Inside a travelling robot, a 6 kg battery measuring 100 mm along the travel, 260 mm across it and 150 mm high must not slide on the steel shelf that carries it. The shelf is flat and has two M4 threads on the battery's cross centreline, 144 mm to each side of its middle; a hold-down strap 25 mm wide uses the same two screws and rests on this part. Braking at an end stop reaches 13 m/s², or 78 N along the travel, the space is damp, other equipment begins 76 mm from the battery's middle, and production is 200 a year.

Sliding happens along the travel, so the long sides need rims and the ends can stay open. I fold 15 mm rims along both 260 mm sides of a 1.2 mm stainless 304 sheet. They stand 102.4 mm apart inside, which leaves the 100 mm battery easy to lower in.

With all 78 N at the top of one rim, the fold sees 78 x 15 / 62 = 19 MPa, so thicker sheet would only add weight. The outside width is 104.8 mm, well clear of the neighbouring equipment.

A tongue 25 mm wide runs out 22 mm beyond each end, with a 4.5 mm hole over the shelf's thread. The strap's foot lies on it, and one screw on each side holds both parts. The floor is not needed in the middle, where the battery would only bridge it, so a 70 x 210 mm window with rounded corners takes out about 0.14 kg. Laser cutting and two folds complete it.

CAD program (FreeCAD, mm):

```python
"""Battery tray."""

import FreeCAD as App
import Part
from FreeCAD import Vector

SKIN = 1.2
THICK = 3
CLEAR = {3: 3.4, 4: 4.5, 5: 5.5, 6: 6.6, 8: 9}
WINDOW_R = 16
BATTERY_SIZE = (100, 260, 150)
STRAP_W = 25
STRAP_FOOT = 22
TRAY_RIM = 15
STRAP_BOLT_Y = BATTERY_SIZE[1] / 2 + 14


def rounded_plate(length, width, radius):
    """Plate of the skin's thickness on z = 0, centred on the origin, with round corners."""
    plate = Part.makeBox(length, width, SKIN, Vector(-length / 2, -width / 2, 0))
    corners = [e for e in plate.Edges if e.BoundBox.ZLength > SKIN / 2]
    return plate.makeFillet(radius, corners)


def round_bottomed(half_width, z, radius):
    """Block as long as the battery, with its two long bottom edges rounded."""
    length = BATTERY_SIZE[1]
    block = Part.makeBox(2 * half_width, length, TRAY_RIM, Vector(-half_width, -length / 2, z))
    bends = [
        e for e in block.Edges
        if abs(e.CenterOfMass.z - z) < 1e-4 and abs(abs(e.CenterOfMass.x) - half_width) < 1e-4
    ]
    return block.makeFillet(radius, bends)


half = BATTERY_SIZE[0] / 2 + 2 * SKIN
tray = round_bottomed(half, 0, 2 * SKIN).cut(round_bottomed(half - SKIN, SKIN, SKIN))

strap = rounded_plate(STRAP_W, BATTERY_SIZE[1] + 2 * STRAP_FOOT, THICK)
for a in (-1, 1):
    strap = strap.cut(Part.makeCylinder(CLEAR[4] / 2, SKIN + 2, Vector(0, a * STRAP_BOLT_Y, -1)))
tray = tray.fuse(strap).removeSplitter()

window = rounded_plate(BATTERY_SIZE[0] - 2 * TRAY_RIM, BATTERY_SIZE[1] - 2 * STRAP_W, WINDOW_R)
tray = tray.cut(window).removeSplitter()

result = tray
Part.show(result)
```
